- Catches the ball that leaves a labyrinth game, and offers it to the player's fingers.
- Ball: steel, 12 mm, 7 g, rolling slowly.
- Datum: the exit's axis, on the outer face of a 7 mm pine wall; x right. The exit is a 19 mm hole, 19.5 mm above the table.
- The wall ends at x = 19.5; the tray must not stand out past it.
- For fixing, the wall has a slot at table level, 30.1 mm wide and 3.05 mm high, centred at x = -8, right through the wall, with 4.2 mm round reliefs in its upper corners.
- The box stands on a table, and the tray may rest on it too.
- Indoor use, handled all day. 20 needed a year.

The ball drops out with the hole's lower edge 10 mm above the table, so the tray is 10 mm high and its pocket 5 mm deep. The ball falls 5 mm and does not roll back in.

The pocket reaches 13 mm out from the wall, a millimetre more than the ball, so the ball lies loose. It is 33 mm long and runs 12 mm past the hole on the left, which gives a finger room beside the ball. A 3 mm rim closes it in front, and a 3 mm radius blends the floor into the sides.

A pine offcut is routed in one set-up, to match the wall. The body is 51 × 16 mm with 6 mm outer corners and a 1 mm round along the top, since hands touch it. A tongue 30 mm wide, 3 mm high and 7 mm long fills the wall's slot and gives the glue more than a butt joint. Its roots are relieved with 4.2 mm rounds, so that the tray seats flat on the wall.

The model, in CadQuery:

```python
"""Ball tray. The origin lies on the wall's outer face at table level, 8 mm left of the exit's axis and 19.5 mm below it; y runs into the wall, z up."""

import cadquery as cq

WOOD = 7                                    # the wall's thickness, and so the tongue's length
TRAY_L = 51
TRAY_W = 16
TRAY_H = 10
TRAY_R = 6
TRAY_EDGE = 1
POCKET_X, POCKET_L, POCKET_W, POCKET_DEEP, POCKET_R, POCKET_BLEND = 3, 33, 13, 5, 5, 3      # a millimetre wider than the ball
TONGUE_L, TONGUE_H, RELIEF_D = 30, 3, 4.2   # the tray's tongue in the front wall

tray = (
    cq.Workplane("XY", origin=(0, -TRAY_W, 0))
    .box(TRAY_L, TRAY_W, TRAY_H, centered=(True, False, False))
    .edges("|Z and <Y").fillet(TRAY_R)
    .faces(">Z").edges("not >Y").fillet(TRAY_EDGE)
)

pocket = (
    cq.Workplane("XY", origin=(POCKET_X, 0, TRAY_H - POCKET_DEEP))
    .box(POCKET_L, 2 * POCKET_W, POCKET_DEEP, centered=(True, True, False))
    .edges("|Z").fillet(POCKET_R)
    .faces("<Z").edges().fillet(POCKET_BLEND)
)

tongue = (
    cq.Workplane("XY")
    .moveTo(-TONGUE_L / 2, 0)
    .lineTo(TONGUE_L / 2, 0)
    .threePointArc((TONGUE_L / 2 - RELIEF_D / 2, RELIEF_D / 2), (TONGUE_L / 2, RELIEF_D))
    .lineTo(TONGUE_L / 2, WOOD)
    .lineTo(-TONGUE_L / 2, WOOD)
    .lineTo(-TONGUE_L / 2, RELIEF_D)
    .threePointArc((-TONGUE_L / 2 + RELIEF_D / 2, RELIEF_D / 2), (-TONGUE_L / 2, 0))
    .close()
    .extrude(TONGUE_H)
)

result = tray.cut(pocket).union(tongue)
```
